- Stands on a shelf in a mobile robot, stops the battery from sliding forward, and holds the fuse block above it with the fuses facing back.
- Datum: shelf top, on the centre line, at the plane that faces the battery; z up, y back.
- Battery: 2.45 kg, 2 mm behind that plane, its top and strap up to z = 97.5. It presses through a foam strip at z = 8 to 18; allow 3 g, 72 N.
- Fuse block: 72 wide, 44 high, 24 deep, two M3 screws 64 apart. Its terminals leave forward within 48 x 31 mm. Pushing in a fuse takes 30 N, up to 9 mm above the block's centre.
- The shelf has M4 threads at x = ±25, y = -15.
- Other units stand beside it at x = ±46; the deck is at z = 161.
- Dry and dusty. Quantity: 50 a year.

An L of 2 mm steel does both jobs: its upright stops the battery below and carries the fuse block above. Laser and one bend suit 50 a year, and zinc plating protects it.

The block's centre is at z = 124, so its lower edge at 102 clears the strap by 4.5 mm. The upright ends at 148, 13 mm under the deck. A window of 52 x 34 mm lets the terminals through with at least 1.5 mm round them, and leaves 14 mm of sheet at each side for the two M3 clinch nuts.

The bracket is 80 mm wide, which leaves 6 mm to the units on each side. A fuse pushed at z = 133 bends the foot of the upright with 30 N x 133 mm = 4.0 N m. Over 80 x 2² / 6 = 53 mm³ that is 75 MPa, well inside mild steel's yield. The battery's 72 N acts low and asks less.

The foot runs 24 mm forward, away from the battery, with 4.5 mm holes over the shelf's threads.

The part in CadQuery (millimetres):

```python
"""Fuse bracket. Stops the battery in front, and holds the fuse block above it, whose terminals look through the window."""

import cadquery as cq

SHEET, SHEET_R = 2, 2.5  # chassis, shell and brackets, with their inside bend radius
BEND = SHEET + SHEET_R
CLEAR = {2: 2.4, 3: 3.4, 4: 4.5, 5: 5.5, 6: 6.6}  # clearance holes, ISO 273
CLINCH_HOLE = {3: 4.2, 4: 5.4, 5: 6.4, 6: 8.7}
FUSE_BRACKET_W, FUSE_BRACKET_H, FUSE_BRACKET_FOOT, FUSE_WINDOW = 80, 148, 24, (52, 34)
FUSE_BRACKET_SCREWS = [(x, -15) for x in (-25, 25)]
FUSE_BLOCK = ((0, 124), (72, 44, 24), (64, 0))  # above the battery, facing back

(fuse_x, fuse_z), _, (fuse_pitch, _) = FUSE_BLOCK
FUSE_SCREWS = [(fuse_x + i * fuse_pitch / 2, fuse_z) for i in (-1, 1)]

half = FUSE_BRACKET_W / 2
bracket = (
    cq.Workplane("YZ")
    .moveTo(-FUSE_BRACKET_FOOT, 0)
    .lineTo(-BEND, 0)
    .tangentArcPoint((0, BEND), relative=False)
    .lineTo(0, FUSE_BRACKET_H)
    .lineTo(-SHEET, FUSE_BRACKET_H)
    .lineTo(-SHEET, BEND)
    .tangentArcPoint((-BEND, SHEET), relative=False)
    .lineTo(-FUSE_BRACKET_FOOT, SHEET)
    .close()
    .extrude(half, both=True)
)
bracket = bracket.edges("|Y").edges(">Z").fillet(5)
bracket = bracket.edges("|Z").edges("<Y").fillet(5)

window = (
    cq.Workplane("XZ")
    .center(fuse_x, fuse_z)
    .rect(*FUSE_WINDOW)
    .extrude(SHEET)
    .edges("|Y")
    .fillet(2)
)
fuse_holes = cq.Workplane("XZ").pushPoints(FUSE_SCREWS).circle(CLINCH_HOLE[3] / 2).extrude(SHEET)
foot_holes = cq.Workplane("XY").pushPoints(FUSE_BRACKET_SCREWS).circle(CLEAR[4] / 2).extrude(SHEET)

result = bracket.cut(window).cut(fuse_holes).cut(foot_holes)
```
